A rope drive in a robot's shoulder has two ropes, one for each direction, on one small drum. The drum is split across so that the ropes can be tensioned by turning one half against the other. This is the loose half.

- The fixed half is one with the shaft: 30 mm diameter, ending in a flat face (datum). Its own rope ends 9.3 mm behind that face.
- From there the shaft is 14 mm in diameter. An M14 × 1.5 thread runs from 17 to 29 mm, for a nut 7 mm high and 21 mm across flats.
- Rope: 2 mm wire rope with a 4 mm ball on its end, pulling up to 952 N. Between their ends the two ropes need six turns side by side, which wander across the split.
- It must be turned by hand in place, then hold 15.2 N m.
- Dry, indoors. Required: 24 a year.

The rope has to cross the split without a step, so this half is also 30 mm in diameter, turned from 303 stainless, which doesn't rust under a bare rope. It is 20 mm long, so the nut bears on its end and not on the end of the thread. The bore has 0.05 mm of play, so it turns freely until it is clamped.

The rope's end is 9.3 mm from the split. A 4.2 mm pocket is drilled from the far side and stops 2.5 mm under the skin; a 2.3 mm hole goes on through. The ball bears on that floor, and the shaft shuts it in. If the mouth of the 2.3 mm hole were sharp, the rope would bend square over it under its full pull of 952 N, and the edge would cut its wires, so that mouth has a radius of 1 mm. The rope's first turn also crosses the pocket's mouth, whose edge is rounded by 0.3 mm for the same reason.

Friction on the split face holds the torque. Its mean radius is about 11 mm, so at a friction of 0.15 the nut must press with 15.2 / (0.15 × 0.011) = 9.2 kN. A 3.1 mm cross hole near the end takes a hook spanner for tensioning.

The part in CadQuery (millimetres):

```python
"""Shoulder capstan half."""

import cadquery as cq

RUN = 0.05
CAPSTAN_BORE = 14
CAPSTAN_HALF_L = 20
SHOULDER_CAPSTAN_D = 30
SHOULDER_ANCHOR = 9.3
SHOULDER_CABLES = (1, 2)
ROPE_ENDS = {0.4: (0.9, 1.6), 0.53: (0.7, 1.3), 0.8: (1.1, 2.1), 0.9: (1.1, 2.1), 1: (1.2, 2.1), 1.2: (1.4, 2.6), 1.6: (1.8, 3.3), 2: (2.3, 4.2)}  # by rope: the hole that it passes, the pocket for the ball behind
DRILL_POINT = 0.3  # of the diameter
MOUTH_R, POCKET_R = 1, 0.3  # round the mouths of the rope's hole and of the ball's pocket


def cross_anchor(rope, d, z):
    """Anchor across a small drum: the pocket is drilled from the far side and stops short of the skin."""
    hole, ball = ROPE_ENDS[rope]
    skin = round(0.6 * ball, 1)
    floor = d / 2 - skin
    return (
        cq.Workplane("XY", origin=(0, 0, z))
        .polyline([
            (0, -d / 2 - 1),
            (ball / 2, -d / 2 - 1),
            (ball / 2, floor),
            (hole / 2, floor + DRILL_POINT * (ball - hole)),
            (hole / 2, d / 2 + 1),
            (0, d / 2 + 1),
        ])
        .close()
        .revolve(360, (0, 0, 0), (0, 1, 0))
    )


def drum_half(d, bore, length, rope, anchor_z):
    """Half of a split drum. Turning it against the other half tensions the two ropes of its stage; a nut clamps it. The shaft shuts its ball in."""
    return (
        cq.Workplane("XY")
        .circle(d / 2)
        .circle(bore / 2)
        .extrude(length)
        .faces("<Z or >Z")
        .edges()
        .chamfer(0.3)
        .cut(cross_anchor(rope, d, anchor_z))
    )


d = SHOULDER_CAPSTAN_D
rope = SHOULDER_CABLES[1]
anchor_z = SHOULDER_ANCHOR

half = drum_half(d, CAPSTAN_BORE + RUN, CAPSTAN_HALF_L, rope, anchor_z)
half = half.edges().filter(lambda e: e.Center().y > d / 2 - 0.5).fillet(MOUTH_R)  # the loaded rope bends over this edge
half = half.edges().filter(lambda e: e.Center().y < 0.5 - d / 2).fillet(POCKET_R)  # its first turn crosses this one

spanner_hole = (
    cq.Workplane("YZ", origin=(0, 0, CAPSTAN_HALF_L - 4))
    .circle(3.1 / 2)
    .extrude(d, both=True)
)
result = half.cut(spanner_hole)  # for a hook spanner
```
